This part stores the rope of a body-worn lifting aid. Datum: its axis, and the top of the locking wheel below it (z = 0).

- Turns on a 7.95 mm post, under a 14 mm thrust washer at z = 9.
- The 3 mm thick wheel has 4.1 mm holes at 19 mm radius, 145° and 275°. Three 3 mm thread-forming screws come up 7 mm at 19 mm radius, 90°, 215° and 325°.
- A pawl outside 30.5 mm radius may float up to z = 0.4.
- Rope: 2.5 mm, arriving level at z = 3.5. It runs 320 mm, with one more turn always left on. End knot 6.5 mm.
- Rewind spring: spiral to 13.8 mm radius, z = 0.3 to 6.3, with its outer end hooked outward to 16.2 mm at 0°.
- Room: 33.6 mm radius, z up to 11.
- Load: 320 N of rope, 9.9 N m into the wheel.
- 0 to 50 °C; 4,000 a year.

The height is short and the rope arrives at one level, so it winds on itself. The slot is 2.7 mm wide at the drum, too narrow for two turns abreast, and opens at 1° a side for the mould's slides. On a 49 mm drum three turns reach 32.1 mm radius, inside 33 mm flanges. The outer two hold up to 372 mm, enough for the 320 mm run.

Acetal slides well on the post and moulds all this in one piece. Inside, a barrel of 14 mm radius houses the spring, with a slit for its hook. Between barrel and drum wall, a pocket 6.8 mm wide takes the knot, which bears behind a small window.

Two 4 mm pegs and three screw bosses drive the wheel. If the pegs worked alone, 9.9 N m at 19 mm is 260 N each, or 21 MPa in shear. The bosses and a rib also tie the drum wall to the barrel. The lower flange is relieved by 0.6 mm over the pawl.

The model, in build123d:

```python
"""Spool."""

from functools import cache
from math import cos, radians, sin, tan
from build123d import *

EXIT_Z = 12
UP = (Align.CENTER, Align.CENTER, Align.MIN)
POST_D = 8
RATCHET_Z = 5.5
RATCHET_THICK = 3
ROOT_R = 29.8
DRUM_R, DRUM_WALL, FLANGE_R, FLANGE_RIM, ROPE_SLOT, SLOT_DRAFT, PAWL_RELIEF = 24.5, 2.2, 33, 1.8, 2.7, 1, 0.6
BARREL_R, BARREL_WALL, HUB, POCKET_HIGH = 14, 1.5, (6.5, 8.5), 6.8
SPOOL_BOSS_R = 19
SPOOL_SCREWS = (90, 215, 325)
SPOOL_PEGS = (145, 275)
SPOOL_RIB_AT = 35
KNOT_ANGLE = 180
BOSS_WIDE, PEG_D, PEG_LONG, SPOOL_RIB = 5.6, 4, 2.6, 2.4


def polar(radius, angle):
    return radius * cos(radians(angle)), radius * sin(radians(angle))


SPOOL_Z = RATCHET_Z + RATCHET_THICK
ROPE_Z = EXIT_Z - SPOOL_Z
SLOT_FLARE = (FLANGE_R - DRUM_R) * tan(radians(SLOT_DRAFT))
SLOT_TOP = ROPE_Z + ROPE_SLOT / 2 + SLOT_FLARE


def rope_window():
    """The hole in the drum's wall that the rope's knot bears behind."""
    with BuildPart() as window:
        with BuildSketch(Plane((*polar(DRUM_R - DRUM_WALL - 0.5, KNOT_ANGLE), ROPE_Z), polar(1, KNOT_ANGLE + 90), polar(1, KNOT_ANGLE))):
            RectangleRounded(ROPE_SLOT + 0.3, ROPE_SLOT - 0.1, 0.8)
        extrude(amount=DRUM_WALL + 1, taper=-0.6)
    return window.part


@cache
def make_spool():
    lean, bore, window = POCKET_HIGH * tan(radians(0.6)), POST_D / 2 + 0.1, rope_window()
    low, high, wall = ROPE_Z - ROPE_SLOT / 2, ROPE_Z + ROPE_SLOT / 2, DRUM_R - DRUM_WALL
    with BuildPart() as spool:
        with BuildSketch(Plane.XZ) as section:
            Polygon((bore, HUB[1]), (bore, HUB[0] + 0.2), (bore + 0.2, HUB[0]), (BARREL_R - lean, HUB[0]), (BARREL_R, 0),
                    (BARREL_R + BARREL_WALL, 0), (BARREL_R + BARREL_WALL + lean, POCKET_HIGH), (wall - lean, POCKET_HIGH), (wall, 0),
                    (ROOT_R - 2, 0), (ROOT_R - 0.5, PAWL_RELIEF), (FLANGE_R, PAWL_RELIEF), (FLANGE_R, low - SLOT_FLARE), (DRUM_R, low), (DRUM_R, high),
                    (FLANGE_R, SLOT_TOP), (FLANGE_R, SLOT_TOP + FLANGE_RIM), (wall, HUB[1]), align=None)
            fillet([corner for corner in section.vertices() if corner.X > DRUM_R - 0.1 and abs(corner.Y - ROPE_Z) < ROPE_SLOT / 2 + 2 * SLOT_FLARE], 0.5)
        revolve(axis=Axis.Z)
        with BuildSketch():  # screw bosses, peg roots and a rib, each joined fully to both walls
            for angles, wide in ((SPOOL_SCREWS, BOSS_WIDE), (SPOOL_PEGS, PEG_D + 0.2), ((SPOOL_RIB_AT,), SPOOL_RIB)):
                for angle in angles:
                    with Locations(polar((BARREL_R + wall + BARREL_WALL) / 2, angle)):
                        Rectangle(wall - BARREL_R, wide, rotation=angle)
        extrude(amount=POCKET_HIGH + 0.5, taper=-0.6)
        with Locations([(*polar(SPOOL_BOSS_R, angle), -PEG_LONG) for angle in SPOOL_PEGS]):
            Cone(PEG_D / 2 - 0.05, PEG_D / 2, PEG_LONG, align=UP)
        with Locations([polar(SPOOL_BOSS_R, angle) for angle in SPOOL_SCREWS]):
            Cone(1.25, 1.15, HUB[1], align=UP, mode=Mode.SUBTRACT)
        with Locations([(*polar(SPOOL_BOSS_R, angle), 2) for angle in SPOOL_PEGS]):  # cores out the pegs' roots
            Cone(1, 1.1, HUB[1] - 2, align=UP, mode=Mode.SUBTRACT)
        with BuildSketch(Plane.YZ.offset(BARREL_R - 0.6)):  # slit for the rotor spring's hook
            Trapezoid(1.4, HUB[0] - 0.1, 88.5, align=(Align.CENTER, Align.MIN))
        extrude(amount=BARREL_WALL + 1, mode=Mode.SUBTRACT)
        add(window, mode=Mode.SUBTRACT)
    return spool.part


result = make_spool()
```
